In a diesel engine with separate cylinder heads, this lever opens one inlet valve each time its pushrod rises by 8 mm; the valve needs about 10.8. It swings on a fixed 17.95 mm shaft, between two cheeks 20.2 apart. From the shaft's axis, the valve stands 78 to one side, its tip 3 higher when shut, and the pushrod's M10 x 1 adjusting screw 58 to the other. Measured along the shaft, valve and screw lie 5 and 7 off the middle of the cheeks, toward the same one. The head's floor is 16 below the axis. The valve spring pushes back with an estimated 590 N at full lift, 750 times a minute. The cylinder leans by 45 degrees, with the screw on the higher side; oil wells out of the drilled screw and runs down the arm. Each engine has eight, so 1,600 are made a year.

The arms set the lift: 77.5 to the pad's centre and 57.8 to the screw turn 8 mm into 10.8. The pad has a radius of 12. Its centre starts 0.5 inside the valve's axis and ends 0.8 beyond it, so it rolls across the middle of the stem and hardly pushes it sideways.

The screw presses with 590 × 77.5 / 57.8 = 790 N, and the shaft carries 1,380. On a hub 20 long with an 18 bore that is 3.8 MPa on average. But valve and screw both lie to one side, so the load acts 6.1 off the hub's middle and the pressure peaks near 13 MPa at that end. Steel on steel bears this with oil, not dry, and oil that runs over a plain hub finds no way in but the gaps of 0.1 at its ends. So a 4 mm hole leads through the hub's top into the bore, on the side that carries no load. It lies 6 off the hub's middle, between the lines of valve and screw: the oil runs straight down from the screw, and could miss a hole in the middle, whose edge would be 5 beside that line. This leaves 2 of wall to the hub's face. The hub's 28 outside clears the floor by 2.

Both arms taper, from 18 wide at the hub to 12 at their ends, and in height too, so bending stays near 30 MPa along them and little weight swings. Investment casting gives this shape without draft; only hub faces, bore, thread and oil hole need cutting, with 0.8 left on each hub face, and the pad needs grinding. 42CrMo4 can be hardened for the pad, which bears on the valve. It is ground to its radius of 12 after that; the casting as drawn leaves nothing for this, and needs 0.5 more on the pad's face.

CAD program (build123d, mm):

```python
"""Inlet rocker. X runs along the shaft's axis, from the cylinder's axis; the middle of the cheeks is at x = -37. The valve lies toward -Y, and Z points up the cylinder."""

from math import acos, radians, sin, tan
from build123d import *

BANK_ANGLE = 45
HEAD_X = 91
GEAR_MODULE = 4
CRANK_TEETH = 32
CAM_TEETH = 64
CAM_Z = GEAR_MODULE * (CRANK_TEETH + CAM_TEETH) / 2
VALVE_X, PUSHROD_X = {"inlet": -42, "exhaust": 33}, {"inlet": -44, "exhaust": -8}
ROCKER_HUB = {"inlet": (-47, -27), "exhaust": (-5, 17)}
PUSHROD_Y = CAM_Z * sin(radians(BANK_ANGLE))
ROCKER_Y, ROCKER_Z, ROCKER_SHAFT_D, ROCKER_HUB_D = 78, 141, 18, 28
VALVE_L = 144
PAD_R = 12
PAD_AT = (0.5 - ROCKER_Y, VALVE_L + PAD_R - ROCKER_Z)
ADJUSTER_D = 10
ADJUSTER_BOSS = (0, 10)
ROCKER_OIL_D = 4
ADD, CUT, KEEP = Mode.ADD, Mode.SUBTRACT, Mode.INTERSECT


def bent_line(points, radii, closed=False):
    """Straights through the points, with a tangent arc at each corner that has a radius."""
    points, corners, edges = [Vector(p) for p in points], [], []
    for k, (corner, radius) in enumerate(zip(points, radii)):
        if radius and (closed or 0 < k < len(points) - 1):
            back, on = (points[k - 1] - corner).normalized(), (points[(k + 1) % len(points)] - corner).normalized()
            half = acos(back.dot(on)) / 2
            corners.append((corner + back * (radius / tan(half)), corner + (back + on).normalized() * (radius / sin(half) - radius), corner + on * (radius / tan(half))))
        else:
            corners.append((corner,))
    for k, corner in enumerate(corners):
        if len(corner) == 3:
            edges.append(Edge.make_three_point_arc(*corner))
        following = corners[(k + 1) % len(corners)][0]
        if (closed or k < len(corners) - 1) and (following - corner[-1]).length > 1e-6:
            edges.append(Edge.make_line(corner[-1], following))
    return Wire(edges)


def outline(corners, radius=0):
    """A closed outline through corners (u, v) or (u, v, radius)."""
    return bent_line([c[:2] for c in corners], [c[2] if len(c) > 2 else radius for c in corners], closed=True)


def oblong(u0, u1, v0, v1, radius=0):
    (u0, u1), (v0, v1) = sorted((u0, u1)), sorted((v0, v1))
    return outline([(u0, v0), (u1, v0), (u1, v1), (u0, v1)], radius)


def circle(d, u=0, v=0):
    return Wire.make_circle(d / 2, Plane(origin=(u, v, 0)))


def prism(axis, shape, start, end, mode=ADD, holes=()):
    """Extrudes an outline along X (drawn in y, z), Y (x, z) or Z (x, y)."""
    plane, way = {"X": (Plane.YZ, Vector(1, 0, 0)), "Y": (Plane.XZ, Vector(0, 1, 0)), "Z": (Plane.XY, Vector(0, 0, 1))}[axis]
    sketch = Face(shape if isinstance(shape, Wire) else outline(shape), list(holes))
    add(Solid.extrude(Pos(way * start) * plane.location * sketch, way * (end - start)), mode=mode)


def disc(axis, d, start, end, at=(0, 0), mode=ADD, bore=0):
    prism(axis, circle(d, *at), start, end, mode, [circle(bore, *at)] if bore else ())


def turned(axis, profile, at=(0, 0), mode=ADD):
    """Revolves corners (radius, along) or (radius, along, fillet) about an axis through the point."""
    frame = {"X": Pos(0, *at) * Rot(0, 90, 0), "Y": Pos(at[0], 0, at[1]) * Rot(-90, 0, 0), "Z": Pos(*at, 0)}[axis]
    add(frame * Solid.revolve(Plane.XZ.location * Face(outline(profile)), 360, Axis.Z), mode=mode)


def stepped(start, *steps, bore=0):
    """The profile of a shaft or sleeve from steps (diameter, up to)."""
    profile = [(bore / 2, start)]
    for d, end in steps:
        profile += [(d / 2, start), (d / 2, end)]
        start = end
    return [*profile, (bore / 2, start)]


def rocker_casting(kind):
    (left, right), valve, pushrod, tail, (nose, top) = ROCKER_HUB[kind], VALVE_X[kind], PUSHROD_X[kind], PUSHROD_Y - ROCKER_Y, PAD_AT
    with BuildPart() as pad:
        disc("X", 2 * PAD_R, valve - 6.5, valve + 6.5, PAD_AT)
        prism("X", oblong(nose - 8, nose + 8, 0, top - 2, 2), -HEAD_X, HEAD_X, KEEP)
    with BuildPart() as casting:
        prism("Z", [(valve - 6, nose), (valve + 6, nose), (right - 1, -27, 20), (right - 1, 22, 20), (pushrod + 6, tail), (pushrod - 6, tail), (left + 1, 22, 20), (left + 1, -27, 20)], -20, 20)
        prism("X", [(nose, 5), (-50, -2), (0, -12), (tail, 1), (tail, 9), (0, 13), (-50, 13), (nose, 12)], -HEAD_X, HEAD_X, KEEP)
        disc("X", ROCKER_HUB_D, left - 0.8, right + 0.8)
        disc("Z", ADJUSTER_D + 9, *ADJUSTER_BOSS, (pushrod, tail))
        add(pad)
    return casting.part


kind = "inlet"

casting, (left, right) = rocker_casting(kind), ROCKER_HUB[kind]
with BuildPart() as arm:
    add(casting)
    turned("X", stepped(left - 1, (32, left), (ROCKER_SHAFT_D, right), (32, right + 1)), mode=CUT)
    disc("Z", ADJUSTER_D, *ADJUSTER_BOSS, (PUSHROD_X[kind], PUSHROD_Y - ROCKER_Y), CUT)
    disc("Z", ROCKER_OIL_D, 0, ROCKER_HUB_D, ((VALVE_X[kind] + PUSHROD_X[kind]) / 2, 0), CUT)  # catches the screw's oil for the bore

result = arm.part
```
